A door magnet, 170 × 25 × 38 mm, must hang low enough under a booth's ceiling to meet its armature beneath a door stop that reaches 22 mm down; the 1.5 mm head sheet lies between ceiling and this part. Taking the magnet's middle as x 0 and its screw line as y 0, with y away from the door, M5 nuts in the roof stand at x ±70, y 0 and y 43, and cable holes at x 0 and x 130, both at y 0. The door stop's lower lip reaches back to y −13, and the part must stay behind it. A reed switch at x 130 needs M3 fixings 14 mm to either side. The door can pull the magnet toward itself with 1800 N, 19 mm below the part's underside. The lock is wiped with isopropanol; 600 are made a year.

The pull tips the magnet about the part's front edge, so depth behind the magnet matters as much as height.

I saw the part from 63.5 × 22.2 mm aluminium 6061-T6 bar, 260 mm long, and drill it. With the head sheet above, 22.2 mm puts the magnet 1.7 mm below the door stop, so the armature can reach it.

The bar runs from y −12 to 51.5. The rear screws therefore work 55 mm from the front edge. Ignoring the front row, each takes 1800 × (22.2 + 19) / (2 × 55) = 674 N. With one row at y 0, the lever would be only 12 mm and each screw would see about 3.1 kN.

The front screws carry more than the rear ones, since they alone hold the magnet to the bar. They work 12 mm from its front edge, so each takes 1800 × 19 / (2 × 12) = 1425 N. On an M5's 14.2 mm² that is 100 MPa; these two must be class 80 stainless screws, which yield at 600 MPa.

Four 5.5 mm holes let the screws reach the roof's nuts. Two 11 mm holes take the cables straight up, and two blind M3 holes, 10 mm deep, hold the reed switch.

CAD program (FreeCAD, mm):

```python
"""Lock packer.

x 0 is the bar's middle, so the magnet's middle lies at x -35; y 0 is the magnet's screw line.
z 0 is the underside, where the magnet and the reed switch hang.
MAGNET_X, REED_X and PACKER_X are measured from the doorway's middle.
"""

import FreeCAD as App
import Part
from FreeCAD import Vector

CLEAR = {3: 3.4, 4: 4.5, 5: 5.5, 6: 6.6, 8: 9}  # ISO 273 medium
PACKER = (260, 63.5, 22.225)
MAGNET_X, REED_X, PACKER_X = -200, -70, -165
PACKER_TOE, PACKER_ROW = -12, 43
MAGNET_SCREWS = (-70, 70)
REED_SCREWS = (-14, 14)
LEAD_WAY = 11


def holes(points, d, depth):
    return [Part.makeCylinder(d / 2, depth, Vector(x, y, 0)) for x, y in points]


LOCK_FIXINGS = [(x, y) for y in (0, PACKER_ROW) for x in MAGNET_SCREWS]

bar = Part.makeBox(*PACKER, Vector(-PACKER[0] / 2, PACKER_TOE, 0))
cutters = holes([(MAGNET_X + x - PACKER_X, y) for x, y in LOCK_FIXINGS], CLEAR[5], PACKER[2])
cutters += holes([(x - PACKER_X, 0) for x in (MAGNET_X, REED_X)], LEAD_WAY, PACKER[2])
cutters += holes([(REED_X + x - PACKER_X, 0) for x in REED_SCREWS], 3, 10)

result = bar.cut(cutters)
Part.show(result)
```
